Two of these caps hold the pinion of a hydraulic door closer, one at each end, and seal the oil in: 80,000 a year.

Distances are from the cap's seat on the housing.
- Inward, the housing offers a 28.2 mm O-ring mouth 3.5 mm deep that starts with a 0.9 mm lead-in cone, an M28 x 1 thread to 10.5 mm, then a reamed 27 mm bore.
- The pinion has a 16 mm journal ending in a shoulder 2.7 mm inside the seat, then a 15 mm sealing land out to 2 mm outside it. The gear's face is 16 mm inside.
- Bearing: drawn-cup needle type, 16 x 22 x 12 mm.
- Seals: O-rings of 2 mm cord.
- The arm's hub turns 3.5 mm outside the seat.
- Radial load is 3.7 kN at each bearing.
- The pinion's end play is limited here.

The bearing load should not hang on a thread. The cap therefore has a 26.96 mm nose that fits the 27 mm bore with 0.04 mm of play and passes the 3.7 kN into the housing. Its land lies 10.5 to 15 mm inside the seat and the bearing's middle 9.2 mm inside, 3.5 mm from the land's middle, so the load also tips the cap, with some 13 N·m. The flange must be screwed down with at least 2 kN to take that; 30 N·m on the cap gives about 5 kN.

A drawn cup takes its shape from its seat. The 21.98 mm press bore has about 2.5 mm of wall around it, in free-cutting steel 11SMnPb30, turned from bar and zinc-plated. The wall thins to 2.2 mm at the thread's relief and to 1.5 mm at the outer ring's neck, which overlaps only the bore's last millimetre.

The bore's floor lies 2.5 mm inside the seat, leaving the journal's shoulder 0.2 mm of play. The nose ends 0.5 mm short of the gear.

An 18.3 mm groove squeezes the shaft ring by 17.5%; a 25 mm neck squeezes the outer ring by 20%. The flange is 3 mm thick, which clears the hub by 0.5 mm, so three blind holes for a pin wrench replace a hexagon.

The part in CadQuery (millimetres):

```python
"""Bearing cap. z = 0 is its seat and +z points out of the housing.

CAP_SEAT, CAP_TOP, CAP_NOSE, CAP_THREAD_END, JOURNAL_END and SHAFT_RING_Z are measured from the pinion's middle.
"""

import math
import cadquery as cq

CAP_SEAT = 27
CAP_D = 28
CAP_PITCH = 1
CAP_FLANGE = 34
CAP_TOP = 30
CAP_NOSE = 11.5
CAP_THREAD_END = 18
PILOT_PLAY = 0.04
NECK, MOUTH_PLAY, CORD = 3.5, 0.2, 2  # O-ring gland under the flange
LEAD_IN = 0.9
JOURNAL_END = 24.3
SEAL_LAND = 15
BEARING_OD = 22
SHAFT_RING_Z = 27.2


def tan(degrees):
    return math.tan(math.radians(degrees))


POINT = tan(31)  # height of a drill's point for each mm of radius
CROSS_BORE = CAP_D - CAP_PITCH
RING_W, RING_Z = NECK - LEAD_IN, -(NECK + LEAD_IN) / 2


def turned(profile):
    """The solid of revolution about z of a list of (radius, z)."""
    return cq.Workplane("XZ").polyline(profile).close().revolve(360, (0, 0, 0), (0, 1, 0))


def drilling(d, depth):
    """A drilled hole below z = 0, with the drill's point."""
    return turned([(0, 1), (d / 2, 1), (d / 2, -depth), (0, -depth - d / 2 * POINT)])


def groove(d, width, z):
    """What a groove of this root diameter takes from a shaft."""
    return cq.Workplane("XY", origin=(0, 0, z - width / 2)).circle(d).circle(d / 2).extrude(width)


def neck_r(d):
    """Radius of the neck that carries the O-ring of a cap with this thread."""
    return (d + MOUTH_PLAY) / 2 - 0.8 * CORD


def plug_outline(start, d, length, flange, thick):
    """From the radius at which the thread's chamfer starts to the flange's face; z = 0 is the seat."""
    return [(start, -length), (d / 2, d / 2 - start - length), (d / 2, 0), (flange / 2, 0), (flange / 2, thick - 0.5), (flange / 2 - 0.5, thick)]


def neck(d):
    return groove(2 * neck_r(d), RING_W, RING_Z)


TOOL_HOLE = 3.5
TOOL_DEPTH = 2
TOOL_R = 12.5
CAP_T, CAP_BORE, CAP_FLOOR = CAP_TOP - CAP_SEAT, BEARING_OD - 0.02, JOURNAL_END + 0.2  # seat N6
PILOT_R, PILOT_RELIEF = (CROSS_BORE - PILOT_PLAY) / 2, (26.4, 1.5)
SHAFT_GROOVE, SHAFT_PLAY = (SEAL_LAND + 1.65 * CORD, 2.65), 0.2
CAP_OUTLINE = [(PILOT_R - 0.3, CAP_NOSE - CAP_SEAT), (PILOT_R, CAP_NOSE - CAP_SEAT + 0.5),
               *plug_outline(PILOT_R, CAP_D, CAP_SEAT - CAP_THREAD_END, CAP_FLANGE, CAP_T)]
CAP_INSIDE = [(CAP_BORE / 2 + 0.6 * tan(15), CAP_NOSE - CAP_SEAT), (CAP_BORE / 2, CAP_NOSE - CAP_SEAT + 0.6),
              (CAP_BORE / 2, CAP_FLOOR - CAP_SEAT), ((SEAL_LAND + SHAFT_PLAY) / 2, CAP_FLOOR - CAP_SEAT)]


def tool_holes(z):
    """Three holes for a pin wrench."""
    hole = drilling(TOOL_HOLE, TOOL_DEPTH).val()
    return (
        cq.Workplane("XY", origin=(0, 0, z))
        .polarArray(TOOL_R, 0, 360, 3)
        .eachpoint(lambda place: hole.moved(place), useLocalCoordinates=True)
    )


shaft_groove = (
    cq.Workplane("XY", origin=(0, 0, SHAFT_RING_Z - CAP_SEAT - SHAFT_GROOVE[1] / 2))
    .circle(SHAFT_GROOVE[0] / 2)
    .extrude(SHAFT_GROOVE[1])
)

result = (
    turned([*CAP_INSIDE[::-1], *CAP_OUTLINE, (CAP_INSIDE[-1][0], CAP_T)])
    .cut(shaft_groove)
    .cut(neck(CAP_D))
    .cut(groove(*PILOT_RELIEF, CAP_THREAD_END - CAP_SEAT - PILOT_RELIEF[1] / 2))
    .cut(tool_holes(CAP_T))
)
```
